Please design the upright that stands at each corner of a rolling training bench. Heights are from the floor. The post is welded to a castor plate whose top is at 126.35 mm, and it ends under the work surface at 790 mm. The plate is welded to the lowest rails too. The castor's swivel axis lies inward of the post's axis: by 32 mm along the bench, and across it by 26 mm at the front posts and 84 mm at the rear ones. Its wheel trails by 30 mm. Rails of 40 x 40 mm are welded to its two inward faces at 126 to 166 and at 750 to 790. On the front posts a rail also lands at 522 to 552. A 20 mm square rail lands with its centre at 620. The outer faces of post and 40 mm rails must lie in one plane, to take panels.

Count on 1 kN downward, and on a 300 N sideways kick at floor level when a wheel strikes a threshold. The bench is over its mass limit, so grams matter. Indoor use; 1200 posts a year.

The post needs flat faces for welded rails, little mass, and enough stiffness at its foot. A square steel tube, sawn to 663.65 mm, gives all three with a single cut. It is coated after the frame is welded.

I take 40 x 40 mm, the width of the rails, so both outer faces come flush and each rail end lands on the post's flat, which is 35 mm wide. The rail's two side walls meet the post's rounded corners, where the weld has to fill a gap of up to 2.4 mm. The kick acts 126 mm below the post: 300 N x 0.126 m = 38 N m. On a section modulus of 2.3 cm³ that is 17 MPa, and the 1 kN adds about 5.5 MPa in compression. It also bends the post, as the castor stands beside it. The worst case is a rear post with the wheel trailing diagonally away from it: the levers are 32 + 21 = 53 mm and 84 + 21 = 105 mm. If the post took all of that and the rails nothing, 53 and 105 N m would add 69 MPa at a corner of the tube. Together that is about 92 MPa.

Steel S235 yields at 235 MPa, so stress allows a wall of 1.2 mm with a factor of 2.5, and mass decides. At 1.2 mm a post weighs about 0.95 kg; at 2 mm it would weigh 1.5 kg. The post has no holes, as everything on it is welded.

The part in CadQuery (millimetres):

```python
"""Corner post, upright along z. The origin is at the middle of its length, 458.175 mm above the floor."""

import cadquery as cq

FRAME_LOW = 126.35
FRAME_TOP = 790
TUBE = 40
TUBE_WALL = 1.2


def tube(length, u=TUBE, v=TUBE, wall=TUBE_WALL):
    outer = cq.Workplane("XY").box(u, v, length).edges("|Z").fillet(2 * wall)
    inner = cq.Workplane("XY").box(u - 2 * wall, v - 2 * wall, length).edges("|Z").fillet(wall)
    return outer.cut(inner)


post = tube(FRAME_TOP - FRAME_LOW)

result = post
```
